Hollow shaft for a robot joint: it joins motor, brake and strain wave gear. 800 a year. Stations in mm from the front bearing's rear face, plus toward the gear:

| Neighbour | Bore | From, to |
|---|---|---|
| Encoder ring, pressed | 31.99 | -59, -55 |
| Brake hub, flats 37.06 apart | 39.9 | -53, -46 |
| Rear bearing | 40 | -41.1, -34.1 |
| Rotor, bonded | 68 | -30.5, -8.5 |
| Front bearing | 40 | 0, 7 |
| Lip seal | for 40 | 11.6, 15.6 |
| Wave generator, pressed, flats 35.5 apart | 37.98 | 33, 47 |
| Lip seal | for 35 | 47.5, 51.5 |

A 26 mm cable tube runs through, turning far slower. Other parts begin at -59 and +54.6.

The motor gives 10 N m at peak and turns at 2020 rpm. The gear pushes and pulls with up to 270 N, which the front bearing takes. That bearing and both seals go on from the gear's end, the first seal over a fitting sleeve. Grease must stay in for years.

The cable tube sets this shaft's size. With 1.5 mm of air round it the bore is 29 mm, and everything else steps outward from there. Strength is no issue: at the thinnest place under the rotor, 36 mm outside, 10 N m gives about 2 MPa.

The seals decide the steel. At 2020 rpm the larger lip rubs at 4.2 m/s, so I turn the shaft from tempered 42CrMo4, harden both tracks to 56 HRC and grind them. The first track is 0.1 mm under the journal, so the bearing passes without marking it. The nose ends in a 30° cone that opens the last seal's lip.

The front bearing sits between a 43 mm shoulder and a retaining ring in a groove 0.5 mm deep, so it takes thrust both ways. Milled flats drive gear and brake.

The rotor needs only two bonded lands, 3 mm wide. Between them a groove 16 mm wide goes down to 36 mm and saves about 330 g.

CAD program (FreeCAD, mm):

```python
"""Large motor shaft. Both seals' tracks are induction hardened to 56 HRC and plunge ground.
z runs toward the gear; the front bearing's rear face, from which the brief counts, lies at z = 1.5."""

import math
import FreeCAD as App
import Part
from FreeCAD import Vector

LEAD_IN = 0.5
BEARING_FIT = 0.01
BOND = 0.05  # glue gap on a diameter
BALL_WIDTH, TAIL_BALL_WIDTH = 7, 4
BALL_Z = 1.5
CLIP_Z, CLIP_GROOVE, CLIP_DEEP = BALL_Z + BALL_WIDTH, 0.9, 0.5  # retaining ring in front of the front bearing's inner ring
TAIL = 4
SEAL_CONE = 30  # degrees: the shaft's nose opens the flange seal's lip (DIN 3760)
TRACK_UNDER = 0.1  # a seal's track is so much under the journal (within h11), so that the bearing passes without marking it
STEP = 1  # height of the small pilots inside a cartridge

plate, brim, race, spline, flange = 8, 4, 24, 14, 11
stack, winding, rotor_bore, rear, journal = 22, 6, 68, 6, 40
waist = (36, 16)
land, wave, wave_flats, nose, cone, seal_width = 3.2, 38, 35.5, 35, 3, 4
brake_flats, tail, shaft_bore, brake_length = 37, 32, 29, 18
washer_high = 2.4

# the stations along the axis
race_z = plate + brim
spline_z = race_z + race
flange_z = spline_z + spline
stack_z = -1 - winding - stack
sleeve_z = stack_z - winding - 2
brake_z = sleeve_z - rear
washer_z = brake_z + 1
rear_ball_z = washer_z + washer_high
reader_z = brake_z - brake_length
tail_ball_z = reader_z - 0.5
tail_z = tail_ball_z + TAIL_BALL_WIDTH
flats_z = brake_z - 0.5
track_z = CLIP_Z + CLIP_GROOVE + land
wave_top = flange_z - STEP - 0.5
wave_z = wave_top - spline
cone_z = flange_z - STEP + seal_width
nose_top = cone_z + round(cone / 2 / math.tan(math.radians(SEAL_CONE)) + 0.05, 1)


def chamfered(points):
    """An outline in which each corner (r, z, c) is broken by c."""
    out = []
    for before, (r, z, *c), after in zip(points[-1:] + points[:-1], points, points[1:] + points[:1]):
        for other in (before, after) if c else ():
            k = c[0] / math.dist(other[:2], (r, z))
            out.append((r + (other[0] - r) * k, z + (other[1] - z) * k))
        if not c:
            out.append((r, z))
    return out


def spin(points):
    """Revolves the half section (r, z) about the z axis."""
    corners = [Vector(0, r, z) for r, z in points]
    face = Part.Face(Part.makePolygon(corners + corners[:1]))
    return face.revolve(Vector(0, 0, 0), Vector(0, 0, 1), 360)


def ring(outer_d, inner_d, z0, z1):
    return spin([(inner_d / 2, z0), (outer_d / 2, z0), (outer_d / 2, z1), (inner_d / 2, z1)])


def shaft_profile():
    bore, collar, seat, rotor_top = shaft_bore / 2, journal / 2 + 1.5, (rotor_bore - BOND) / 2, stack_z + stack
    # radii of the ground steps
    tail_r, brake_r, journal_r = tail / 2, (journal - 0.2) / 2, (journal + BEARING_FIT) / 2
    track_r, wave_r, nose_r = (journal - TRACK_UNDER) / 2, wave / 2, nose / 2
    return chamfered([(bore, tail_z, (tail - shaft_bore) / 2 - 1), (tail_r, tail_z, 0.3), (tail_r, tail_z + TAIL), (brake_r, tail_z + TAIL, 0.3), (brake_r, rear_ball_z - 0.4),
                      (journal_r, rear_ball_z), (journal_r, rear_ball_z + BALL_WIDTH), (collar, rear_ball_z + BALL_WIDTH),
                      (collar, stack_z), (seat, stack_z, LEAD_IN), (seat, rotor_top), (rotor_bore / 2 + 1.5, rotor_top), (rotor_bore / 2 + 1.5, rotor_top + 2), (collar, rotor_top + 2),
                      (collar, BALL_Z), (journal_r, BALL_Z), (journal_r, track_z), (track_r, track_z + 0.4), (track_r, wave_z, 0.3), (wave_r, wave_z), (wave_r, wave_top, 0.3),
                      (nose_r, wave_top), (nose_r, cone_z), (nose_r - cone / 2, nose_top), (bore, nose_top)])


def flats(across, z0, z1):
    """Two driving flats, off a shaft or in a hub."""
    wide = 0.55 * journal
    return [Part.makeBox(wide, 3, z1 - z0, Vector(-wide / 2, y, z0)) for y in (across / 2, -across / 2 - 3)]


def shaft_waist():
    """Root diameter, lower flank and width of the groove under the rotor."""
    root, wide = waist
    return root, stack_z + (stack - wide) / 2, wide


shaft = spin(shaft_profile())
root, z, wide = shaft_waist()
shaft = shaft.cut(ring(rotor_bore, root, z, z + wide))
shaft = shaft.cut(ring(journal + 1, journal - 2 * CLIP_DEEP, CLIP_Z, CLIP_Z + CLIP_GROOVE))
for flat in flats(wave_flats, wave_z, wave_top) + flats(brake_flats, tail_z + TAIL, flats_z):
    shaft = shaft.cut(flat)

result = shaft
Part.show(result)
```
